- Back wall of the air intake box on a small carburettor.
- Datum: the centre of the carburettor's 14 mm air throat.
- The carburettor's flange is 22 mm wide and 38 mm high, with M4 threads 13 mm above and below the centre.
- The box is open toward the plate. Its rim is a shield 48 mm wide, from 29 mm above to 75 mm below the centre. The sides turn in 22 mm above the foot, to a flat 20 mm wide; all corners have 10 mm radii.
- A hot manifold's face stands 3 mm behind the plate.
- Air should enter only through the box. Engine vibration, damp, some petrol.
- 120 a year.

The box has no back, and the carburettor's flange covers only a small part of its opening. The plate closes the rest, so its outline simply follows the box's rim.

It is laser-cut from 2 mm aluminium 5052, which resists damp and petrol. The plate reaches 56 mm below the flange without support from behind, so I don't go down to foil. The box's two screws clamp it only on the flange, and further down the rim merely lies against it, so the plate must stay flat by its own stiffness. 2 mm is enough: 10 N at the foot would bend even a strip as narrow as the flange by only about 0.6 mm. It lies on the flange and so keeps the 3 mm gap to the manifold.

The throat hole is 14 mm, the same as the carburettor's, so there is no step in the air's way. Two 4.5 mm holes let the box's own screws pass through, and the plate needs no fixing of its own. Tumbling takes off the burrs, which could otherwise come loose and be drawn in.

CAD program (CadQuery, mm):

```python
"""Air box plate."""

import cadquery as cq

SIDES = (-1, 1)  # below, above the throat
CLEAR = {3: 3.4, 4: 4.5, 5: 5.5, 6: 6.6, 8: 9, 10: 11, 12: 13.5}
AIR_BOX = (48, 104, 28)
AIR_BOX_TOP = 29
AIR_BOX_POINT = (10, 22)
AIR_PLATE_T = 2
AIR_THROAT_D = 14
AIR_SCREW_Z = 13
AIR_SCREWS = [(0, k * AIR_SCREW_Z) for k in SIDES]


def air_box_outline():
    """A shield with its point down, about the carburettor's throat."""
    half, top, foot, (point, rise) = AIR_BOX[0] / 2, AIR_BOX_TOP, AIR_BOX_TOP - AIR_BOX[1], AIR_BOX_POINT
    return cq.Workplane("XY").polyline(
        [(half, top), (-half, top), (-half, foot + rise), (-point, foot), (point, foot), (half, foot + rise)]
    ).close()


def make_air_box_plate():
    return (
        air_box_outline()
        .extrude(AIR_PLATE_T)
        .edges("|Z")
        .fillet(10)
        .faces(">Z")
        .workplane(origin=(0, 0, 0))
        .hole(AIR_THROAT_D)
        .faces(">Z")
        .workplane(origin=(0, 0, 0))
        .pushPoints(AIR_SCREWS)
        .hole(CLEAR[4])
    )


result = make_air_box_plate()
```
